Fingers turn this piece to open and shut a small vacuum vent valve; 1 N m is normal and 5 N m must do no harm. Taking the top of the valve's fixed neck as zero, the neck has an M20 × 1 outside thread down to −10.8 mm and an air hole whose upper edge, at −11.8 mm, must stay uncovered; the neck's top, a flat ring 12.6 to 18.4 mm across, is the closing stop and takes up to 1.66 kN. The piece also carries a plunger on the same axis, whose 11.5 mm shoulder sits at zero and whose spigot, 8.02 mm across and 6.2 mm long, points up and must hold by itself against about 0.2 N m; with the valve shut, the room ends at +8 mm and 40 mm across, the air is indoor air, and 3,000 are needed a year.

304 bar, turned, needs no plating; PFPE keeps its thread from galling. The outside is 28 mm across with a diamond knurl 0.3 mm deep, rolled while the bar is still solid. At 1 N m the fingers share 1,000 / 14 = 71 N at the rim.

The skirt is 11 mm deep, so it covers the neck's thread and ends 0.8 mm above the air hole. Its thread is 9 mm long, followed by a 2 mm relief, 20.4 mm across, that gives the tool room to run out before the ceiling. That ceiling is flat, because it meets both the stop and the plunger's shoulder.

An 8.00 mm socket grips the spigot with 0.02 mm of interference. It is 6.5 mm deep, so the spigot cannot bottom before its shoulder seats. Only 1.5 mm of top remains above it, so the socket is bored flat: an ordinary 118° drill point, 2.4 mm long, would break through.

The part in build123d (millimetres):

```python
"""Cap. Knurled screw cap; z = 0 is its open end."""

from math import radians, tan
from build123d import *

HEIGHT = 40  # valve shut
EDGE = 0.3  # edge break
THREAD_D = 20
BODY_H = 32  # the neck's top is the closing stop, in the dead end above the inlet
CAP_D, CAP_H, CAP_BEVEL = 28, 19, 0.6
CAP_BLEND = 0.8  # radius from the top into its bevel
KNURL_STARTS, KNURL_LEAD = 50, 125  # rolled grooves of each hand, which leave flat-topped diamonds
KNURL_DEPTH, KNURL_VEE = 0.3, 120  # the groove in a plane through the axis
CAP_Z = HEIGHT - CAP_H
CAVITY_H = BODY_H - CAP_Z  # the ceiling lands on the neck's top
CAP_RELIEF_D, CAP_RELIEF_W = 20.4, 2
SOCKET_D, SOCKET_H = 8, 6.5  # takes the plunger's spigot


def half_section(*corners):
    """Points of a half section, closed along the axis, from (diameter, z) corners."""
    points = [(0, corners[0][1]), *((d / 2, z) for d, z in corners), (0, corners[-1][1])]
    return list(dict.fromkeys(points))


def rims(piece, *corners):
    """The circular edges at (diameter, z) corners."""
    circles = piece.edges().filter_by(GeomType.CIRCLE)
    return [e for e in circles for d, z in corners if abs(e.radius - d / 2) + abs(e.arc_center.Z - z) < 1e-4]


root_r, vee_h = CAP_D / 2 - KNURL_DEPTH, KNURL_DEPTH + 0.1
vee_w = 2 * vee_h * tan(radians(KNURL_VEE / 2))
with BuildPart() as cap:
    with BuildSketch():
        Circle(CAP_D / 2)
    extrude(amount=CAP_H)
    chamfer(rims(cap, (CAP_D, 0), (CAP_D, CAP_H)), CAP_BEVEL)
    fillet(rims(cap, (CAP_D - 2 * CAP_BEVEL, CAP_H)), CAP_BLEND)
    with BuildSketch(Plane.XZ):  # thread, relief and socket
        Polygon(half_section(
            (THREAD_D + 2 * EDGE, 0), (THREAD_D, EDGE), (THREAD_D, CAVITY_H - CAP_RELIEF_W),
            (CAP_RELIEF_D, CAVITY_H - CAP_RELIEF_W), (CAP_RELIEF_D, CAVITY_H),
            (SOCKET_D + 2 * EDGE, CAVITY_H), (SOCKET_D, CAVITY_H + EDGE),
            (SOCKET_D, CAVITY_H + SOCKET_H)), align=None)
    revolve(axis=Axis.Z, mode=Mode.SUBTRACT)
    for left in (False, True):  # diamond knurl
        with BuildLine():
            Helix(KNURL_LEAD, CAP_H, CAP_D / 2, lefthand=left)
        with BuildSketch(Plane.XZ):
            Polygon((root_r, 0), (root_r + vee_h, -vee_w / 2), (root_r + vee_h, vee_w / 2), align=None)
        groove = sweep(is_frenet=True, mode=Mode.PRIVATE)
        with PolarLocations(0, KNURL_STARTS):
            add(groove, mode=Mode.SUBTRACT)

result = cap.part
```
